Rain must not drive into the joint between a round moving plate and the payload bolted on top of it. Two of these pieces together surround that joint.

- The plate's rim has a radius of 258 mm and is 26 mm high. Heights are from its underside.
- Five M4 threads for each piece lie in the rim at height 20.5 mm, at 1.8°, 45.9°, 90°, 134.1° and 178.2° from the parting line. Their screws have 90° countersunk heads, 7.5 mm across.
- Another skirt covers the rim up to height 11.7 mm; leave a gap above it.
- Cover at least 35 mm above the plate's top face, and end no higher than 50 mm above it.
- The two pieces must not touch at the parting line.
- Outdoors in sun and rain, −20 to 50 °C; wind load only.
- 50 a year.

A half-ring of 2 mm sheet is enough for wind, and it takes the countersinks: a 7.5 mm head at 90° narrows to the 5 mm hole within 1.25 mm.

The strip is 54.7 mm high. It starts at height 12.3 mm, 0.6 mm above the lower skirt, and ends 41 mm above the plate's top face. The holes lie 8.2 mm from its lower edge. Each end stops 0.3 mm short of the parting line, so the halves leave a 0.6 mm gap that absorbs rolling errors.

Aluminium 5052-H32 rolls without cracking at this radius and stands weather well; anodising protects the surface. I laser-cut the flat strip with its holes, roll it to 258 mm inside radius and countersink it. That needs no tool of its own.

The model, in OpenSCAD:

```openscad
// Upper shield. Heights here are from its lower edge, which lies 12.3 mm above the plate's underside.

$fn = 96;

RING_D = 516;
SHIELD_T = 2;
SHIELD_H = 54.7;
SHIELD_GAP = 0.6;
SHIELD_END = 1.8;
SHIELD_ANGLES = [for (k = [0:4]) SHIELD_END + k * (180 - 2 * SHIELD_END) / 4];
UPPER_ROW = 8.2;
SHIELD_HOLE = 5;
SHIELD_SINK = 7.5;
RING_FN = 720;
eps = 0.01;

// A place on a round face, its z pointing outward.
module radial(r, angle, z) {
    rotate([0, 0, angle]) translate([r, 0, z]) rotate([0, 90, 0]) children();
}

module countersink(d) {
    cylinder(h = 2 * SHIELD_T, r1 = d / 2 - SHIELD_T, r2 = d / 2 + SHIELD_T, center = true);
}

module half_ring() {
    r = RING_D / 2 + SHIELD_T;
    intersection() {
        difference() {
            circle(r, $fn = RING_FN);
            circle(RING_D / 2, $fn = RING_FN);
        }
        translate([-r - eps, SHIELD_GAP / 2]) square([2 * (r + eps), r]);
    }
}

module shield(row) {
    difference() {
        linear_extrude(SHIELD_H) half_ring();
        for (a = SHIELD_ANGLES)
            radial(RING_D / 2 + SHIELD_T, a, row) {
                translate([0, 0, -2 * SHIELD_T]) cylinder(h = 2 * SHIELD_T, d = SHIELD_HOLE);
                countersink(SHIELD_SINK);
            }
    }
}

shield(UPPER_ROW);
```
